- Job: cover a round floor robot, radius 165 mm, and carry scanner and air ducts underneath.
- Datum: floor under the centre; y rearward, z up.
- Chassis posts, z 62: (±43, −97), (±117, −53), (±96, 119); sockets 6.3 wide, 3.2 holes.
- Chassis edge from y 21 rearward: radius 162.5, z 24 to 26; the side walls lap it, down to z 21.
- Scanner ears, z 66: (±36, −36), (±9, 28). Turret opening 76 about (0, −14); its guard slides 1.2 rearward, on ears at z 66 to 68, against a spring 5 across, whose rear end lies at (0, 35.2), z 70.6.
- Duct ears, z 60.5: (74, 27), (53, −87), (103.5, −55). Exhaust ears, z 69.5: (88, 64), (130, 59).
- Switches, z 71.5: (±72, −128), (−24, 30); holes 6.5 apart.
- Top plate, 304 across, lies at z 76; keys need 55 × 20 at (0, −98).
- Bumper lip, inner radius 158, passes above z 76.2; the bumper's ends reach y 12.
- Rear bin: 160 wide, below z 74; its hook rises to 75.3 at radius 160 to 162.
- Fan air leaves at the left rear.
- 60,000 a year.

Everything hangs from one deck, so this is a single ABS injection moulding with a 2 mm deck at z 74 to 76. Bosses reach down to each neighbour's height. All screws enter from below, so no head stands under the plate. Five pilots, for the exhaust ears and the switches, break through the deck's top; the plate covers them.

The front half ends at radius 157.5, with a chamfer that leads the bumper's lip over it. The side walls start at y 18.3, clear of the bumper's ends at full travel, and tongues close the step behind them. Under the rear rim a groove takes the bin's hook.

Both rear side walls carry staggered 3 mm vent holes. They all run along x, although the wall is round, so one slide on each side can form and leave them. Curved ribs 3 mm deep stiffen the deck near its edge. Short ribs at the scanner's bosses keep the sliding guard's ears down, and a small pocket seats its spring.

CAD program (CadQuery, mm):

```python
"""Top shell."""

import math
import cadquery as cq

SIDES = (1, -1)  # the robot's left, its right
WALL, DRAFT = 2, 0.6  # mouldings
PILOT = {1.7: 1.35, 2.6: 2.05, 2.9: 2.3}  # holes for thread-forming screws
RADIUS, RIM_R, RIM_TOP, SHOULDER = 165, 158, 79.5, 76.5
DECK = 74
DECK_R = 157.5
DECK_TOP = DECK + WALL
SKIRT_FOOT, SKIRT_Y = 21, 18
VENT_AT, VENT_D, VENT_COLUMNS, VENT_STEP, VENT_ROWS, VENT_PITCH, VENT_LOW = 118.5, 3, 19, 1.8, 6, 7, 33  # VENT_STEP in degrees
TURRET = (0, -14)
TURRET_HOLE = 76
KEY_Y = -98
KEY_W = 17
KEY_L = 26
SHELL_POSTS, POST_TOP = [(s * x, y) for x, y in ((43, -97), (117, -53), (96, 119)) for s in SIDES], 62
BUMP_SWITCH, BUMP_SWITCH_TOP = (72, -128), 71.5
TURRET_SWITCH = (-24, 30)
TURRET_SPRING_Y = (37.2, 49.2)
BIN_X = 80
FAN_Z = (25.7, 37.7, 53.7)
DUCT_Z = (56.5, 58.5, 73)
DUCT_SCREWS = [(74, 27), (53, -87), (103.5, -55)]
EXHAUST_RAMP = [(4, FAN_Z[1]), (42, 55)]
EXHAUST_H = 14.5
EXHAUST_TOP, EXHAUST_SCREWS = EXHAUST_RAMP[1][1] + EXHAUST_H, [(88, 64), (130, 59)]
SCANNER_SCREWS = [(36, -22), (-36, -22), (9, 42), (-9, 42)]
SCANNER_SEAT = 66
SWITCH_PITCH = 6.5
SWITCH_PEG = 1.9


def polar(r, bearing):
    return r * math.sin(math.radians(bearing)), -r * math.cos(math.radians(bearing))


def lean(start, end, draft=DRAFT):
    """How far a drafted face leans in between start and end."""
    return abs(end - start) * math.tan(math.radians(draft))


def turned(*profile):
    """A solid of revolution about z from corners (r, z)."""
    return cq.Workplane("XZ").polyline(profile).close().revolve(360, (0, 0, 0), (0, 1, 0))


def block(x0, x1, y0, y1, start, end, draft=DRAFT):
    """A rectangular prism, full size at start and leaning in by draft toward end."""
    return (
        cq.Workplane("XY", origin=((x0 + x1) / 2, (y0 + y1) / 2, start))
        .rect(abs(x1 - x0), abs(y1 - y0))
        .extrude(end - start, taper=draft)
    )


def sector(r0, r1, a0, a1, start, end, draft=DRAFT):
    """Part of a ring between two bearings, full size at start and leaning in by draft toward end."""
    d = lean(start, end, draft)
    wedge = (
        cq.Workplane("XY", origin=(0, 0, start))
        .polyline([(0, 0), polar(1.3 * r1, a0), polar(1.3 * r1, a1)])
        .close()
        .extrude(end - start, taper=draft)
    )
    return turned((r0, start), (r1, start), (r1 - d, end), (r0 + d, end)).intersect(wedge)


def stud(d, root, top):
    """A round drafted pad."""
    return turned((0, root), (d / 2, root), (d / 2 - lean(root, top), top), (0, top))


def peg(d, start, end, lead=0.3):
    """A round seat without draft, with a lead-in at its end."""
    back = math.copysign(lead, start - end)
    return turned((0, start), (d / 2, start), (d / 2, end + back), (d / 2 - lead, end), (0, end))


def pilot(screw, start, end, lead=0.3):
    """A round drafted hole with a lead-in at its mouth."""
    r, inward = PILOT[screw] / 2, math.copysign(lead, end - start)
    return turned((0, start), (r + lead, start), (r, start + inward), (r - lean(start, end), end), (0, end))


def add_bosses(body, points, root, top, screw=2.6, depth=None):
    """Screw bosses, cored down to their root unless a depth is given."""
    post = stud(2 * screw + 0.2 + 0.02 * abs(top - root), root, top)
    core = pilot(screw, top, root if depth is None else top + math.copysign(depth, root - top))
    for x, y in points:
        body = body.union(post.translate((x, y, 0))).cut(core.translate((x, y, 0)))
    return body


def rim_profile():
    return [(RADIUS, SKIRT_FOOT), (RADIUS - 0.7, SHOULDER), (RADIUS - 3, RIM_TOP), (RIM_R + 0.6, RIM_TOP), (RIM_R, RIM_TOP - 0.6)]


def scanner_screws():
    return [(TURRET[0] + x, TURRET[1] + y) for x, y in SCANNER_SCREWS]


def deck_switches():
    """The bumper's two, and the turret's."""
    return [*[(s * BUMP_SWITCH[0], BUMP_SWITCH[1]) for s in SIDES], TURRET_SWITCH]


def switch_holes(x, y):
    """A microswitch sits on a peg outboard and is screwed down inboard."""
    return [(x + k * math.copysign(SWITCH_PITCH / 2, x), y) for k in SIDES]


# rear rim and side walls; the groove under the rim takes the bin's latch
shell = turned(
    *rim_profile(),
    (RIM_R - 0.1, DECK_TOP),
    (DECK_R - 4, DECK_TOP),
    (DECK_R - 4, DECK),
    (RIM_R + 1.7, DECK),
    (RIM_R + 1.8, SHOULDER + 0.6),
    (RADIUS - 3.6, SHOULDER + 0.6),
    (RADIUS - 0.7 - WALL, SHOULDER - 0.6),
    (RADIUS - WALL, SKIRT_FOOT),
)
web_limit = turned(
    (0, SKIRT_FOOT),
    (RADIUS - 1, SKIRT_FOOT),
    (RADIUS - 1.7, SHOULDER),
    (RADIUS - 3.3, SHOULDER + 1),
    (0, SHOULDER + 1),
)
for s in SIDES:  # webs close the step from the side walls in to the tongues
    web = block(s * (RADIUS - 7), s * RADIUS, 10, SKIRT_Y + 2.6, SHOULDER + 1, SKIRT_FOOT)
    shell = shell.union(web.intersect(web_limit))

# Under the deck the side wall is open at the front for the bumper, and at the rear for the bin
shell = shell.cut(block(-180, 180, -180, SKIRT_Y + 0.3, SKIRT_FOOT - 1, DECK))
shell = shell.cut(block(-BIN_X - 1, BIN_X + 1, 100, 180, SKIRT_FOOT - 1, DECK))
shell = shell.cut(block(-180, 180, -180, SKIRT_Y - 0.3, RIM_TOP + 1, DECK))

# the chamfer leads the bumper's lip over it
shell = shell.union(turned((0, DECK), (DECK_R, DECK), (DECK_R, DECK_TOP - 0.8), (DECK_R - 1, DECK_TOP), (0, DECK_TOP)))

for s in SIDES:  # tongues behind the bumper's ends
    a0, a1 = sorted((s * 90.5, s * 97))
    shell = shell.union(sector(DECK_R - 2, RADIUS - 3.5, a0, a1, DECK, DECK_TOP, 0))
    shell = shell.union(sector(RADIUS - 5.9, RADIUS - 3.5, a0, a1, DECK, SKIRT_FOOT))

# The holes run along x, the way that their slide draws
for s in SIDES:
    for i in range(VENT_COLUMNS):
        x, y = polar(RADIUS, VENT_AT + (i - (VENT_COLUMNS - 1) / 2) * VENT_STEP)
        column = [(y, VENT_LOW + (k + i % 2 / 2) * VENT_PITCH) for k in range(VENT_ROWS - i % 2)]
        shell = shell.cut(
            cq.Workplane("YZ", origin=(s * (x + 2), 0, 0)).pushPoints(column).circle(VENT_D / 2).extrude(-s * 8)
        )

# underside
for a0, a1 in ((-24, 24), (36, 70), (-70, -36)):
    shell = shell.union(sector(143, 144.2, a0, a1, DECK, DECK - 3))
shell = add_bosses(shell, SHELL_POSTS, DECK, POST_TOP, 2.9)

for x, y in scanner_screws():  # the turret guard's ears slide under these ribs
    w, h = (8.4, 1.3) if y > TURRET[1] else (1.3, 8.4)
    shell = shell.union(block(x - w / 2, x + w / 2, y - h / 2, y + h / 2, DECK, SCANNER_SEAT + WALL + 0.3))
shell = add_bosses(shell, scanner_screws(), DECK, SCANNER_SEAT, depth=9)

seat = TURRET_SPRING_Y[1]
spring_seat = block(-4.2, 4.2, seat - 2.5, seat + 1.6, DECK, SCANNER_SEAT + WALL + 0.3, 0).cut(
    block(-2.8, 2.8, seat - 3, seat, DECK, SCANNER_SEAT + WALL + 0.3, 0)
)
shell = shell.union(spring_seat.translate((*TURRET, 0)))

shell = add_bosses(shell, EXHAUST_SCREWS, DECK, EXHAUST_TOP, depth=DECK_TOP - EXHAUST_TOP)
shell = add_bosses(shell, DUCT_SCREWS, DECK, DUCT_Z[1] + WALL)

for place in deck_switches():
    peg_at, screw_at = switch_holes(*place)
    shell = (
        shell.union(stud(3.4, DECK, BUMP_SWITCH_TOP).translate((*peg_at, 0)))
        .union(stud(4, DECK, BUMP_SWITCH_TOP).translate((*screw_at, 0)))
        .union(peg(SWITCH_PEG, BUMP_SWITCH_TOP, BUMP_SWITCH_TOP - 5).translate((*peg_at, 0)))
        .cut(pilot(1.7, BUMP_SWITCH_TOP, DECK_TOP).translate((*screw_at, 0)))
    )

shell = shell.cut(cq.Workplane("XY", origin=(*TURRET, DECK)).circle((TURRET_HOLE + 0.4) / 2).extrude(WALL))
shell = shell.cut(cq.Workplane("XY", origin=(0, KEY_Y, DECK)).slot2D(2 * KEY_L + 3, KEY_W + 3).extrude(WALL))

result = shell
```
